A rectangular steel loop, wound from thin strip with sharp edges, is to carry 160 turns of 1.4 mm enamelled wire. Two of these parts, pushed on from opposite sides, must keep the wire off the steel and let it bend on a radius of about twice its diameter. Taken from its centre, the loop measures 222 x 90 mm inside with 8 mm corner radii, 240 x 108 outside with 17 mm radii, and 30 mm deep. With 2.5 mm set aside for the wire and its tape, room for the part is 3 mm inside the loop, 1.7 mm outside it, where the case's ribs centre the coil, and 2 mm on each end face, where foam pads squeezed to 3.5 mm hold it. At two per transformer, 12,000 are used a year.

The wire presses hardest where it turns over the strip's edges, so the part is a trough that covers half the loop's depth and rounds those edges. It is injection moulded in PA6 V0, and the open trough leaves the mould without slides.

The side walls are 0.9 mm thick and the back 2 mm. The back's outer edges have 3 mm radii, just over twice the wire's diameter. That rounding leaves about 0.7 mm of plastic over the steel's corner, the thinnest place.

The trough clears the steel by 0.3 mm at the rim, narrowing with the draft towards the back, so it starts easily and then centres itself. Each cap stops 0.2 mm short of the mid-plane, so the backs seat before the rims can meet. It needs no clips, because the turns bind both caps to the core. The long, thin flow from one gate needs high injection pressure.

CAD program (build123d, mm):

```python
"""Core cap. A trough over the front half of the core."""

from build123d import *

DRAFT, PLAY, FIT = 0.5, 0.2, 0.3
CORE_W, CORE_H, CORE_R, CORE_BUILD, CORE_STRIP = 222, 90, 8, 9, 30
CAP_WALL, CAP_END, CAP_R = 1.2, 2, 3  # the caps keep the wire off the core's edges and bend it on twice its diameter
SEAM = Plane.XZ


def core_ring(skin):
    """The core's outline, grown inward and outward by a skin."""
    out = CORE_BUILD + skin
    with BuildSketch() as ring:
        RectangleRounded(CORE_W + 2 * out, CORE_H + 2 * out, CORE_R + out)
        RectangleRounded(CORE_W - 2 * skin, CORE_H - 2 * skin, CORE_R - skin, mode=Mode.SUBTRACT)
    return ring.sketch


deep = CORE_STRIP / 2 - PLAY
with BuildPart() as cap:
    with BuildSketch(SEAM.offset(PLAY)):
        add(core_ring(CAP_WALL))
    extrude(amount=deep + CAP_END, taper=DRAFT)
    fillet(cap.faces().sort_by(Axis.Y)[0].edges(), CAP_R)
    with BuildSketch(SEAM.offset(PLAY)):
        add(core_ring(FIT))
    extrude(amount=deep, taper=DRAFT, mode=Mode.SUBTRACT)

result = cap.part
```
